- Stiffens the joint where a cross member lies on top of a side beam in a tracked chassis. Two of these pieces stand side by side at each joint.
- Datum: the corner between the beam's top and the cross member's front face.
- The beam is 60 mm wide and the cross member 70 mm square; both are hollow steel sections with 8 mm corner radii.
- The cross member carries an axle behind it. The track pulls that axle forward with 10 kN, 167 mm above the beam's top. In reverse the drive adds 840 N m, and both try to roll the cross member forward.
- A weld between beam and cross member already runs along the corner.
- The beam's top is free for 340 mm in front of the corner.
- Outdoors, in mud.
- 600 a year.

Pull and drive together make a rolling moment of 10 kN x 167 mm + 0.84 kN m = 2.5 kN m. On the cross member's own 70 mm foot, the rear weld would be lifted with 36 kN. A gusset that reaches 130 mm forward makes the foot 200 mm long and cuts that to about 13 kN.

It is a flat piece of 6 mm S355, laser-cut, and needs no bending. It stands 60 mm high, which stays on the flat of the cross member's face, below the upper corner radius. The long edge slopes down to a toe 10 mm high, so the stiffness fades out along the beam and the weld has something to run round.

The inner corner is snipped by 10 mm to step over the weld that is already there.

The model, in FreeCAD:

```python
"""Cross gusset. Stands on the side beam against the rear cross member; the corner is snipped for the cross member's own weld."""

import FreeCAD as App
import Part
from FreeCAD import Vector

MEDIUM = 6
GUSSET = (130, 60)


def outline(corners):
    """A closed outline through (u, v) corners."""
    points = [Vector(u, v, 0) for u, v in corners]
    return Part.Face(Part.makePolygon(points + points[:1]))


(long, high), snip = GUSSET, 10
profile = outline([(-snip, 0), (0, snip), (0, high), (-snip, high), (-long, snip), (-long, 0)])
gusset = profile.translated(Vector(0, 0, -MEDIUM / 2)).extrude(Vector(0, 0, MEDIUM))

result = gusset
Part.show(result)
```
